A drone's landing leg plugs into this fitting under the frame's floor plate. Origin: centre of the fitting on the plate's underside; x points outboard, z up.

- Plate: 1.6 mm thick, with 3.2 mm holes at x = ±12.5, y = ±13 mm, and a 23 mm hole centred on the origin, into which the fitting's vent opens. M3 × 8 screws come from above.
- Leg: carbon tube, 16 mm outside, 14 mm inside, ground to within 0.05 mm. Its axis meets the plate's face at x = -3 mm and leans 18° outboard going down. The tube ends 5 mm along the axis, and a 3.2 mm hole crosses it, parallel to y, 10 mm further on.
- The leg must not rattle or turn, and must come out with hex keys.
- Landing: 35 N upward, 78 mm outboard and up to 137 mm fore or aft.
- Wet grass, grit and sun.
- Yearly need: 20,000.

The landing load tilts the fitting about both axes. The worst screw sees 35 × 78 / 50 + 35 × 137 / 52 − 35 / 4 = 138 N, so I put M3 brass inserts through a 4.4 mm flange instead of threads in plastic. The 8 mm screws pass through and stand out 2 mm. PA6-GF30, injection moulded, suits the shape and the weather.

The barrel is 21 mm outside and holds 18 mm of the tube, against a stop. Its bore is 16.05 mm without draft, so the leg goes in by hand but doesn't sit tight. A slit along the inner side, away from the landing load, lets the M3 cross screw draw the barrel shut. The screw thus pins the leg through its hole and clamps it as well.

A hexagonal recess on one side holds the nut, and its twin takes the screw's head, so one hex key is enough. The flange is waisted between its ears. Insert pull-out remains to be tested.

CAD program (build123d, mm):

```python
"""Leg socket. The origin is the middle of the flange's top face; the barrel leans outward, toward +x."""

from functools import cache
from math import cos, radians, sin, tan
from build123d import *

DRAFT, SHUT_OFF = 1, 3  # degrees on walls, and on the cross screw's bosses
LEAD_IN, SMALL_LEAD_IN = 0.5, 0.3  # chamfers at bores and tube ends
OVERCUT = 2
SIDES = (1, -1)
M25, M3 = 2.5, 3
CLEAR = {M25: 2.7, M3: 3.2}
NUT = {M25: (5, 2, 2.75), M3: (5.5, 2.4, 4)}  # ISO 10511 lock nuts: across flats, height of the hexagon and in all
KNURL = {M25: 4, M3: 4.5}
KNURL_BITE = 0.5  # each hole is so much under the knurl, and the melt fills its grooves
INSERT_HOLE = {size: knurl - KNURL_BITE for size, knurl in KNURL.items()}
TRAP_PLAY, TRAP_REACH = 0.2, 4
SPLAY = 18
LEG_D = 16
TUBE_WALL = 1
SOCKET_PITCH = (25, 26)
LEG_OFFSET = -3
FLANGE_T, FLANGE_EAR, FLANGE_WAIST, NOTCH_HALF = 4.4, 3.8, 11.5, 5.5
FLANGE_EAR_W, FLANGE_CORNER = 6.6, 2.6
SOCKET_D, SOCKET_L = 21, 23
SOCKET_STOP, SOCKET_VENT, SOCKET_PLAY = 5, 12, 0.05  # the seat has no draft, and the leg goes in by hand
SOCKET_SLIT = (1, 1.5)  # at the stop and at the rim
CROSS_AT, CROSS_BOSS_D, CROSS_BOSS_END, CROSS_SEAT = 15, 8.6, 11.5, 10
SOCKET_HOLES = [(i * SOCKET_PITCH[0] / 2, j * SOCKET_PITCH[1] / 2) for i in SIDES for j in SIDES]
LEG_AXIS = Plane((LEG_OFFSET, 0, 0), x_dir=(0, 1, 0), z_dir=(sin(radians(SPLAY)), 0, -cos(radians(SPLAY))))
UP = (Align.CENTER, Align.CENTER, Align.MIN)


def both_sides(points):
    """An outline that is symmetric about its second axis, from its right half."""
    return [*points, *[(-u, v) for u, v in reversed(points)]]


def nut_trap(size, plane):
    """A hexagonal recess from its floor on the plane outward; it takes a nut, or the screw's head."""
    with BuildPart() as trap:
        with BuildSketch(plane):
            RegularPolygon((NUT[size][0] + TRAP_PLAY) / 2, 6, major_radius=False, rotation=30)
        extrude(amount=TRAP_REACH, taper=-DRAFT)
    return trap.part


def cross_plane(side, y):
    """Square to the socket's cross screw, looking outward on that side."""
    return Plane(LEG_AXIS.from_local_coords((side * y, 0, CROSS_AT)), x_dir=LEG_AXIS.y_dir, z_dir=(0, side, 0))


@cache
def socket_bore():
    """The leg tube's seat with its lead-in and stop, the vent through the flange, and the slit."""
    r = (LEG_D + SOCKET_PLAY) / 2
    vent_top = SOCKET_VENT / 2 - 2 * SOCKET_STOP * tan(radians(DRAFT))
    inward = Plane(LEG_AXIS.origin, x_dir=LEG_AXIS.x_dir, z_dir=-LEG_AXIS.y_dir)
    with BuildPart() as bore:
        with BuildSketch(inward):
            Polygon((0, -SOCKET_STOP), (vent_top, -SOCKET_STOP), (SOCKET_VENT / 2, SOCKET_STOP), (r, SOCKET_STOP), (r, SOCKET_L - LEAD_IN),
                    (r + LEAD_IN, SOCKET_L), (0, SOCKET_L), align=None)
        revolve(axis=Axis(LEG_AXIS.origin, LEG_AXIS.z_dir))
        with BuildSketch(inward):
            Polygon(*both_sides([(SOCKET_SLIT[0] / 2, SOCKET_STOP), (SOCKET_SLIT[1] / 2, SOCKET_L)]), align=None)
        extrude(amount=SOCKET_D / 2 + OVERCUT)
    return bore.part


drilled = True

bore, traps = socket_bore(), [nut_trap(M3, cross_plane(s, CROSS_SEAT)) for s in SIDES]
x, y = SOCKET_PITCH[0] / 2 + FLANGE_EAR, SOCKET_PITCH[1] / 2 + FLANGE_EAR
slope = y * tan(radians(DRAFT))
with BuildPart() as socket:
    with BuildSketch() as flange:
        half = [(x + slope, 0), (x, y), (x - FLANGE_EAR_W, y), (NOTCH_HALF, FLANGE_WAIST)]
        quarter_turns = both_sides(half)
        Polygon(*quarter_turns, *[(-u, -v) for u, v in quarter_turns[1:-1]], align=None)
        fillet([v for v in flange.vertices() if abs(v.Y) > SOCKET_PITCH[1] / 2], FLANGE_CORNER)
    extrude(amount=-FLANGE_T)
    # The flange's lower face is drafted to both sides of the parting
    with BuildSketch(Plane.YZ):
        Polygon((0, -FLANGE_T), (-2 * y, 2 * slope - FLANGE_T), (-2 * y, -2 * FLANGE_T), (2 * y, -2 * FLANGE_T), (2 * y, 2 * slope - FLANGE_T), align=None)
    extrude(amount=2 * x, both=True, mode=Mode.SUBTRACT)
    with Locations(LEG_AXIS.offset(-SOCKET_STOP)):
        Cylinder(SOCKET_D / 2, SOCKET_L + SOCKET_STOP, align=UP)
    split(bisect_by=Plane.XY, keep=Keep.BOTTOM)
    for side in SIDES:
        with BuildSketch(cross_plane(side, CROSS_BOSS_END)):
            Circle(CROSS_BOSS_D / 2)
        extrude(amount=LEG_D / 2 - CROSS_BOSS_END - TUBE_WALL / 2, taper=-SHUT_OFF)
    add(bore, mode=Mode.SUBTRACT)
    add(traps, mode=Mode.SUBTRACT)
    with Locations(cross_plane(1, 0)):
        Hole(CLEAR[M3] / 2)
    if drilled:
        with Locations(*SOCKET_HOLES):
            CounterSinkHole(INSERT_HOLE[M3] / 2, INSERT_HOLE[M3] / 2 + SMALL_LEAD_IN, FLANGE_T + 1, counter_sink_angle=90)

result = socket.part
```
